A robot carries a quartz photomask on a steel fork. At the tip of each prong, one of these parts supports the mask and holds it by suction.

- Prong: 6 mm wide, with a round pocket 4.0 mm across and 1.0 mm deep. A 1.2 mm air hole opens in the middle of the pocket's floor.
- The mask must stay at least 0.5 mm above the steel.
- It may be touched only within 8 mm of its edge; the pocket's centre is 4.5 mm from that edge.
- Contact must not scratch quartz or shed particles.
- Load: 1.1 N of weight on each, plus the suction at 0.7 bar.
- All supports on the fork must end in one plane.
- Two per robot, 300 a year.

Quartz calls for a softer, clean plastic. I use PPSU, turned from 5 mm rod, since 300 a year would not pay for a mould.

The pad is 3.94 mm across and 1.8 mm high. In the 1.0 mm pocket it stands 0.8 mm proud, which keeps the mask off the steel with 0.3 mm in hand. The 0.03 mm of play all round leaves room for adhesive. The pads are bonded with their faces down on a surface plate, so the glue takes up differences in height and the faces share one plane.

A cup 2.4 mm across and 0.4 mm deep is cut in the top, over a 1.2 mm air hole. The rim round it is 0.77 mm wide. A sharp turned edge carries burrs that can break off against the mask, so the rim's outer and inner edges have a 0.1 mm radius, free of burrs. The radius widens the cup's mouth to 2.6 mm, so it holds with 5.3 mm² × 0.07 N/mm² = 0.37 N. It leaves a flat 0.57 mm wide, or 5.7 mm², and weight and suction press on that with 1.47 N / 5.7 mm², or about 0.26 MPa.

The model, in CadQuery:

```python
"""Tip pad."""

import cadquery as cq

PAD_W = 4
PAD_T = 1.8
PAD_CUP = (2.4, 0.4)
PAD_HOLE = 1.2
PAD_EDGE = 0.1  # radius on both edges of the rim, where a burr could break off against the mask

result = (
    cq.Workplane("XY")
    .circle((PAD_W - 0.06) / 2)
    .extrude(PAD_T)
    .faces(">Z")
    .workplane()
    .cboreHole(PAD_HOLE, *PAD_CUP)
    .faces(">Z")
    .edges()
    .fillet(PAD_EDGE)
)
```
